Background: a double-row, self-aligning bearing carries its shaft on 36 of these, so 2,160,000 are needed a year.

What it must work with:
- It rolls between two hollow raceways, each with a 46.6 mm profile radius. Along the line of contact they stand 12.04 mm apart, of which 0.04 mm is to stay as clearance.
- It sits in a sheet-metal window 8.95 mm long, whose ends lie parallel to its own and guide it. It needs about 0.15 mm of play there.
- The inner raceway curves round the shaft at 34.56 mm from the bearing's centre.
- The worst static load is 17 kN across the roller. The load must not pile up at the ends.
- It spins at 3.3 times the shaft's speed, in grease.

Raceway gap and window fix the envelope: 12 mm across and 8.8 mm long. Inside that, the profile is the real choice.

A barrel of 45 mm radius sits closely in the 46.6 mm raceways, so the load spreads along the roller. From 3 mm off the middle, the flank changes to a 20 mm radius. By the start of the 0.4 mm corner it lies about 0.015 mm below the plain barrel, which eases the load off the ends.

Some 8 mm of length carries the 17 kN. As a line contact on the inner raceway, that is about 3,850 MPa, so the steel is 100Cr6, hardened right through.

At over two million a year, the blank is cold headed from wire. Each end gets a recess 5 mm across and 0.25 mm deep, with 45 degree walls that release the punch. After tumbling and hardening, the ends and barrel are ground and superfinished. Sorting by diameter then holds the 0.04 mm clearance.

The model, in CadQuery:

```python
"""Roller."""

from math import sqrt
import cadquery as cq

ROLLER_D = 12
ROLLER_LENGTH = 8.8
BARREL_R = 45  # a little under the raceways' radius
RELIEF_Z = 3  # from here on the barrel falls away faster, which keeps the load off its ends
RELIEF_R = 20
ROLLER_CORNER = 0.4
RECESS_D = 5
RECESS_DEPTH = 0.25


def barrel(z):
    """(r, z) on a roller's flank."""
    radius = BARREL_R if abs(z) <= RELIEF_Z else RELIEF_R
    z0 = RELIEF_Z * (1 - radius / BARREL_R)
    r0 = sqrt((BARREL_R - radius) ** 2 - z0**2) + ROLLER_D / 2 - BARREL_R
    return r0 + sqrt(radius**2 - (abs(z) - z0) ** 2), z


end = ROLLER_LENGTH / 2
floor = end - RECESS_DEPTH
floor_r = RECESS_D / 2 - RECESS_DEPTH  # the recess has 45 degree sides

section = cq.Sketch()
for low, high in ((-end, -RELIEF_Z), (-RELIEF_Z, RELIEF_Z), (RELIEF_Z, end)):
    section = section.arc(barrel(low), barrel((low + high) / 2), barrel(high))
section = (
    section.segment(barrel(end), (RECESS_D / 2, end))
    .segment((floor_r, floor))
    .segment((0, floor))
    .segment((0, -floor))
    .segment((floor_r, -floor))
    .segment((RECESS_D / 2, -end))
    .segment(barrel(-end))
    .assemble()
    .vertices(
        cq.selectors.NearestToPointSelector((*barrel(end), 0))
        + cq.selectors.NearestToPointSelector((*barrel(-end), 0))
    )
    .fillet(ROLLER_CORNER)
)

result = cq.Workplane("XZ").placeSketch(section).revolve(360, (0, 0, 0), (0, 1, 0))
```
